- White frame behind and above a toy robot's head. It holds a translucent canopy and closes the top of the torso.
- Datum: x from the middle, y rearward, z up from the floor.
- The torso's rear edge lies at y = 8, reaches z = 232 and is 65.6 mm wide. The back panel ends at z = 220.
- Screw seats in the torso: x = ±25.4, z = 224, facing rearward at y = -10, for 2.6 mm screws from the front.
- The chest turns on 5 mm pivots at y = 8, z = 227. The torso's side walls hold their front halves; the hood completes the bearings. Up to 50 N each when the toy is shaken by its chest.
- The canopy slides in from behind: 54.4 mm wide, from z = 222.2 to 276.6. Its screw boss faces forward at x = 0, y = -3.5, z = 273.
- The head must stay clear: ±26.5 mm wide, up to z = 270, back to y = 17. Only the ears, from y = -12 to 4 and z = 241 to 257, are wider than ±24.4 mm. Above z = 260.5 the head narrows evenly from ±22.8 mm to ±12.5 mm at z = 269. Below z = 227 it is at most ±19.3 mm wide, and behind y = 8 it starts at z = 223.5.
- Top no higher than z = 290. 60,000 a year.

The hood is mostly opening, so I treat it as a frame: an ABS shell 1.8 mm thick, with the canopy's outline cut out from behind. All of it draws along y, which lets one simple mould form frame, bosses and screw seat.

At the foot it is as wide as the torso, 65.6 mm, and it rises to about z = 280. Toward the rear, shell and canopy outline nearly meet and would leave a feather edge. I end the frame before that, along a sloping hem.

Below z = 232.3 the front is cut back to y = 8, so the hood stands against the torso's edge. Half-round notches there close the 5.25 mm pivot bearings, and the chest's brackets can be laid in before the hood goes on.

Two bosses reach 18 mm forward to the torso's seats. They are cored from both ends, to keep them from sinking. At the top, a 1.4 mm seat with a 2.8 mm hole takes the canopy's screw.

The model, in build123d:

```python
"""Hood. Its two bosses reach forward into the torso, beside the neck."""

import math
from functools import cache
from build123d import *

def polar(centre, radius, angle):
    return centre[0] + radius * math.cos(math.radians(angle)), centre[1] + radius * math.sin(math.radians(angle))


def both(half):
    """A symmetric outline from its right half."""
    return [*half, *[(-p[0], *p[1:]) for p in reversed(half) if p[0]]]


def pair(a, b):
    return [(a, b), (-a, b)]


def oblong(a0, a1, b0, b1):
    return [(a0, b0), (a1, b0), (a1, b1), (a0, b1)]


CHEST_PIVOT = (8, 227)
WALL, RIB, THIN = 1.8, 1.2, 1.4
DRAFT = 1.2
CORE_DRAFT = 0.7
BORE_DRAFT = 0.6
PLAY = 0.25
PILOT = 2.05
CLEAR = 2.8
SPIGOT = 1
TORSO_SEAM = CHEST_PIVOT[0]
TORSO_SIDE = 32.8
BACK_Y = 38.5
HOOD_FOOT = 220
HOOD = [((2, -6.5), both([(TORSO_SIDE, HOOD_FOOT, 0), (32, 251, 8), (30, 264, 2), (15, 278.5, 9), (0, 281.5, 9)])),
        (14, both([(TORSO_SIDE, HOOD_FOOT), (31.5, 250), (28, 262), (14, 274.5), (0, 277)])),
        ((32, 28), both([(32, HOOD_FOOT), (30, 244), (25.5, 256), (12, 266), (0, 268)])),
        ((BACK_Y, 36), both([(12, HOOD_FOOT), (11.5, 240), (10.5, 249), (5.5, 252), (0, 252.5)]))]
COLLAR_SCREWS = pair(25.4, 224)
CANOPY_SCREW = (0, 273)
COLLAR_JOINT = -9
CANOPY_JOINT = -3.5
PIVOT_D = 5
CANOPY = both([(26.8, 222.2, 0.3), (27.2, 245, 8), (26, 258, 4), (22.5, 265.3, 4), (12, 273.7, 8), (0, 276.6, 8)])
HOOD_HEM = [(31.5, 241), (26, 252), (21, 258), (12, 265.3), (8.5, 280), (45, 280), (45, 241)]


def spot(axis, a, b, h):
    """The point at (a, b) on the level h of an axis."""
    return Vector(*{"x": (h, a, b), "y": (a, h, b), "z": (a, b, h)}[axis])


def normals(points):
    """The inward normal of each side of an outline."""
    sides = list(zip(points, points[1:] + points[:1]))
    turn = math.copysign(1, sum(p[0] * q[1] - q[0] * p[1] for p, q in sides))
    return [Vector(p[1] - q[1], q[0] - p[0]).normalized() * turn for p, q in sides]


def inset(points, by):
    """An outline moved inward: by one distance, or at each corner by one for the side before and one for the side after."""
    ways, out = normals(points), []
    for k, p in enumerate(points):
        before, after = by[k] if isinstance(by, list) else (by, by)
        mean, half = (ways[k - 1] + ways[k]) / 2, (ways[k - 1] - ways[k]) / 2
        move = mean * ((before + after) / 2 / mean.dot(mean)) + half * ((before - after) / 2 / max(half.dot(half), 0.03))
        out.append((p[0] + move.X, p[1] + move.Y, *p[2:]))
    return out


def runs(lengths, rounds):
    """The straights and roundings along a chain of sides, each as its control places (number of the side plus a share of it)."""
    cuts = []
    for k, length in enumerate(lengths):
        a, b = rounds[k] / length, rounds[k + 1] / length
        cuts.append((k + a / (a + b),) * 2 if a + b > 0.9 else (k + a, k + 1 - b))
    after = [c[0] for c in cuts[1:]] + [cuts[0][0] + len(cuts)]
    return [run for k, (a, b) in enumerate(cuts) for run in [(a, b)] * (b > a) + [(b, k + 1, after[k])] * bool(rounds[k + 1])]


def lofted(axis, layers, corner=0.0, blend=0.0, edge=0.0, wall=0.0, draft=DRAFT):
    """A drafted solid through contour layers (level, outline), from its rim to its crown. A level may be two, at the outline's foot and top.
    corner rounds the outlines (a point's third number overrides it), blend the creases between layers, edge the crown.
    With wall: the room inside, open past the rim; a negative wall gives the solid grown by so much."""
    outlines = [[p[:2] for p in points] for _, points in layers]
    count, last = len(outlines[0]), len(layers) - 1
    planes = []
    for (level, _), points in zip(layers, outlines):
        (h0, h1), low, high = level if isinstance(level, tuple) else (level, level), min(p[1] for p in points), max(p[1] for p in points)
        planes.append([h0 - low * (h1 - h0) / (high - low), (h1 - h0) / (high - low)])
    height = lambda k, p: planes[k][0] + planes[k][1] * p[1]
    up = math.copysign(1, height(last, outlines[last][0]) - height(0, outlines[0][0]))
    rise = lambda k, i: max(up * (height(k + 1, outlines[k + 1][i]) - height(k, outlines[k][i])), 0.05)

    def leans(k, ways):
        steps = [Vector(*q) - Vector(*p) for p, q in zip(outlines[k], outlines[k + 1])]
        return [[way.dot(step) / rise(k, i) for way in (ways[i - 1], ways[i])] for i, step in enumerate(steps)]

    def give_draft():
        for k in range(last):
            for j in (k, k + 1, k, k + 1):
                short = [[max(math.tan(math.radians(draft)) - s, 0) * rise(k, i) for s in two] for i, two in enumerate(leans(k, normals(outlines[j])))]
                outlines[k + 1] = inset(outlines[k + 1], short)

    give_draft()
    corners = [p[2] if len(p) > 2 else corner for p in layers[0][1]]
    blends = [0, *(blend if isinstance(blend, list) else [blend] * (last - 1)), 0]
    sides = [sum(math.dist(o[i], o[(i + 1) % count]) for o in outlines) / len(outlines) for i in range(count)]
    spans = [sum(math.hypot(math.dist(outlines[k][i], outlines[k + 1][i]), rise(k, i)) for i in range(count)) / count for k in range(last)]
    if wall:
        slopes = [[leans(j, normals(outlines[k])) for j in {max(k - 1, 0), min(k, last - 1)}] for k in range(last + 1)]
        drops = [1.0] * (last + 1)
        for k in range(last - 1, 0, -1):
            mitre = max((a + b) / (math.hypot(1, a) + math.hypot(1, b)) for lo, hi in zip(*slopes[k]) for a, b in zip(lo, hi))
            drops[k] = max(mitre, drops[k + 1] - 0.2 * min(rise(k, i) for i in range(count)))
        for k in range(last + 1):
            drop = wall * drops[k] if k else max(wall, 0) * 0.3 + 0.5
            pick = max if wall > 0 else min
            outlines[k] = inset(outlines[k], [[pick(wall * math.hypot(1, s[i][j]) - drop * s[i][j] for s in slopes[k]) for j in (0, 1)] for i in range(count)])
            planes[k][0] -= up * drop
        give_draft()
    if wall >= RIB:
        corners, blends, edge = [r * (r > 2) for r in corners], [r * (r > 2) for r in blends], max(edge - wall, 0) * (edge > 2)
    if edge:
        outlines, planes, spans, blends = outlines + [inset(outlines[-1], edge)], planes + planes[-1:], spans + [edge], blends[:-1] + [edge, 0]
    grid = [[spot(axis, *p, height(k, p)) for p in points] for k, points in enumerate(outlines)]

    def at(v, u):
        k, i = min(int(v), len(grid) - 2), int(u)
        lower, upper = (row[i % count] + (row[(i + 1) % count] - row[i % count]) * (u - i) for row in grid[k:k + 2])
        return lower + (upper - lower) * (v - k)

    around, faces = runs(sides, corners + corners[:1]), []
    for vs in runs(spans, blends):
        for us in around:
            net = [[at(v, u) for u in us] for v in vs]
            a, b, c, d = net[0][0], net[0][-1], net[-1][-1], net[-1][0]
            flat = len(vs) == len(us) == 2 and abs((c - a).cross(d - b).normalized().dot(b - a)) < 1e-8
            faces.append(Face(Wire.make_polygon([a, b, c, d])) if flat else Face.make_bezier_surface(net))
    for v in (0, len(grid) - 1):
        faces.append(Face(Wire([(Edge.make_line if len(us) == 2 else Edge.make_bezier)(*(at(v, u) for u in us)) for us in around])))
    return Solid(Shell(faces)).fix()


def prism(axis, points, root, tip, corner=0.0, edge=0.0, draft=DRAFT):
    """An outline drawn from root to tip, narrowing by the draft."""
    return lofted(axis, [(root, points), (tip, points)], corner, 0, edge, 0, draft)


def widening(axis, points, tip, root, corner=0.0, draft=CORE_DRAFT):
    """A rib or window that has its outline at tip and widens toward root."""
    return lofted(axis, [(root, inset(points, -abs(root - tip) * math.tan(math.radians(draft)))), (tip, points)], corner, draft=0)


def turned(axis, centre, profile):
    """A solid of revolution from (diameter, level) points; it is closed on its axis unless the last point is the first."""
    rim = [spot(axis, *polar(centre, d / 2, 37), h) for d, h in profile]
    ends = [spot(axis, *centre, h) for d, h in (profile[-1], profile[0]) if d]
    outline = rim[:-1] if profile[0] == profile[-1] else rim + ends
    return Solid.revolve(Face(Wire.make_polygon(outline)), 360, Axis(spot(axis, *centre, 0), spot(axis, 0, 0, 1)))


def drafted(d, length, draft=CORE_DRAFT):
    return d + 2 * abs(length) * math.tan(math.radians(draft))


def post(axis, centre, d, tip, root):
    """A boss or core pin of diameter d at its tip, with draft."""
    return turned(axis, centre, [(d, tip), (drafted(d, root - tip), root)])


def pin(axis, centre, d, start, end):
    return turned(axis, centre, [(d, start), (d, end)])


def pilot(axis, centre, tip, depth, d=PILOT):
    """A cored hole with a lead-in at tip; depth has its direction."""
    way = math.copysign(1, depth)
    return turned(axis, centre, [(d + 0.9, tip - way * 0.2), (d, tip + way * 0.25), (drafted(d, depth, -BORE_DRAFT), tip + depth)])


def room_box(x0, x1, y0, y1, z0, z1):
    return Solid.make_box(abs(x1 - x0), abs(y1 - y0), abs(z1 - z0), Plane((min(x0, x1), min(y0, y1), min(z0, z1))))


@cache
def hood_skin(wall=0.0):
    return lofted("y", HOOD, 2, [12, 6], 0, wall)


lug, boss_end = both([(2.6, CANOPY_SCREW[1] - 2.7, 2.4), (4.6, 279.5)]), TORSO_SEAM + 9
section = both([(2.6, -2.55, 0.8), (2.45, 2.6, 2.3)])
with BuildPart() as hood:
    add(hood_skin())
    with BuildPart(mode=Mode.SUBTRACT):
        add(hood_skin(WALL))
        add(widening("y", lug, CANOPY_JOINT - THIN, 20), mode=Mode.SUBTRACT)
    add(prism("y", oblong(-40, 40, 210, 232.3), -10, TORSO_SEAM, draft=CORE_DRAFT), mode=Mode.SUBTRACT)
    add([widening("y", [(x + a, z + b, r) for a, b, r in section], COLLAR_JOINT - SPIGOT, 31.8, draft=BORE_DRAFT) for x, z in COLLAR_SCREWS])
    add(widening("y", CANOPY, CANOPY_JOINT, 42, 1, BORE_DRAFT) - room_box(-40, 40, -10, boss_end, 210, 228), mode=Mode.SUBTRACT)
    with BuildSketch(Plane.YZ):
        Polygon(*HOOD_HEM, align=None)
    extrude(amount=40, both=True, mode=Mode.SUBTRACT)
    add([pilot("y", at, COLLAR_JOINT - SPIGOT, 14) for at in COLLAR_SCREWS] + [post("y", (x, z + 0.3), 2, 5.5, boss_end + 1) for x, z in COLLAR_SCREWS], mode=Mode.SUBTRACT)
    add([pin("y", CANOPY_SCREW, CLEAR, -10, 0), *(pin("x", CHEST_PIVOT, PIVOT_D + PLAY, side * 29.3, side * 35) for side in (-1, 1))], mode=Mode.SUBTRACT)

result = hood.part
```
